A balancing robot parks on two sliding legs, each driven by a ball screw. Design the piece that joins the screw's nut to the leg. We need 20 a year.

Datum: the screw's axis. The leg's seat lies 29 mm from it. This is a cross groove, 1 mm deep and 12.1 mm long in the sliding direction, with two countersunk holes for M4 from the leg's far side, 10 mm apart, square to that direction. The nut's body is 18 mm in diameter. Its flange, 31 mm across and 20 mm over its flats, faces the motor and has four M3 threads at 10.8 mm to either side and 6.25 mm up and down.

Between 23.7 and 27.8 mm from the axis the piece runs in a slot 21 mm wide. Gussets stand 20 mm to either side of the axis. At both stroke ends the piece meets a wall squarely. The motor's wall has a 32.4 mm hole round the axis, which lets in the 4 mm thick flange. On the same wall stand the heads of the motor's four M4 screws, 7.6 mm across and 2.2 mm high, at 15.5 mm to either side and up and down. The wall at the other end, a collar round the leg, stops 18 mm short of the axis, so the nut's body and the screw heads pass over it. The screw's brake can hold 390 N along the axis.

The thrust acts 29 mm above the leg, so this is a short cantilever. At its foot the moment is 390 × 29 = 11.3 N m.

I mill it from 6061 as one plate, 12 mm thick, which fills the groove with 0.1 mm of play. The groove takes the thrust and the screws only resist tilting. The neck is 20 mm wide and clears the slot by 0.5 mm a side. Less the two threads, its section modulus is about 476 mm³, so the stress is 24 MPa.

Above the slot the plate widens to 32 mm, enough for the 31 mm flange and still 4 mm clear of each gusset. Its round top corners and the slopes down to the neck pass the motor's screw heads by 1.1 mm. The nut's bore is reamed to 18 mm with a small lead-in, and four 3.4 mm holes pass the M3 screws. Two M4 threads, 11 mm deep, enter from the foot.

The flat end faces serve as stroke stops. Tumbling takes off the burrs.

CAD program (CadQuery, mm):

```python
"""Nut bracket. Its neck runs in the slot, and ends the stroke at the collar and at the motor's wall.
Drawn with the screw's axis on z, the motor toward +z and the leg toward +y, so the foot is up."""

import math
import cadquery as cq

LEG_T = 12
LEG_SEAT_DEPTH = 1
LEG_SCREW_PITCH = 10
SPINDLE_Z = 34
NUT_D = 18
NUT_PCD = 25
NUT_BRACKET_W, NUT_BRACKET_H, NUT_BRACKET_T, NUT_BRACKET_NECK = 32, 13, 12, 20
THREAD = {3: (0.5, 2.5, 3.4), 4: (0.7, 3.3, 4.5), 5: (0.8, 4.2, 5.5), 6: (1, 5, 6.6), 8: (1.25, 6.8, 9)}
SIDES = (1, -1)  # left, right


def polar(r, angle):
    return (r * math.cos(math.radians(angle)), r * math.sin(math.radians(angle)))


def tapped(m, depth):
    """The room of a thread of that depth, in a hole drilled three pitches further, from the origin toward -y."""
    pitch, core, _ = THREAD[m]
    end = depth + 3 * pitch
    point = core / 2 / math.tan(math.radians(59))
    return (
        cq.Workplane("XY")
        .polyline([(0, 0), (m / 2, 0), (m / 2, -depth), (core / 2, -depth), (core / 2, -end), (0, -end - point)])
        .close()
        .revolve(360, (0, 0), (0, 1))
    )


LEG_SEAT_Z = LEG_T / 2 - LEG_SEAT_DEPTH
NUT_BOLTS = [polar(NUT_PCD / 2, angle) for angle in (30, 150, 210, 330)]
NUT_BRACKET_FOOT = SPINDLE_Z - LEG_SEAT_Z
NUT_BRACKET_HALF = [(NUT_BRACKET_NECK / 2, NUT_BRACKET_FOOT), (NUT_BRACKET_NECK / 2, 14), (NUT_BRACKET_W / 2, 8), (NUT_BRACKET_W / 2, -NUT_BRACKET_H)]
NUT_BRACKET_OUTLINE = NUT_BRACKET_HALF + [(-x, y) for x, y in NUT_BRACKET_HALF[::-1]]

bracket = cq.Workplane("XY").polyline(NUT_BRACKET_OUTLINE).close().extrude(NUT_BRACKET_T)
for (x, y), radius in zip(NUT_BRACKET_HALF[1:], (6, 5, 8)):
    corners = cq.selectors.BoxSelector((-x - 0.1, y - 0.1, 0), (x + 0.1, y + 0.1, NUT_BRACKET_T))
    bracket = bracket.edges("|Z").edges(corners).fillet(radius)

top = cq.Plane.XY(origin=(0, 0, NUT_BRACKET_T))
bracket = (
    bracket
    .copyWorkplane(cq.Workplane(top))
    .cskHole(NUT_D, NUT_D + 1, 90)
    .copyWorkplane(cq.Workplane(top))
    .pushPoints(NUT_BOLTS)
    .hole(THREAD[3][2])
)
for side in SIDES:
    bracket = bracket.cut(tapped(4, 11).translate((side * LEG_SCREW_PITCH / 2, NUT_BRACKET_FOOT, NUT_BRACKET_T / 2)))

result = bracket
```
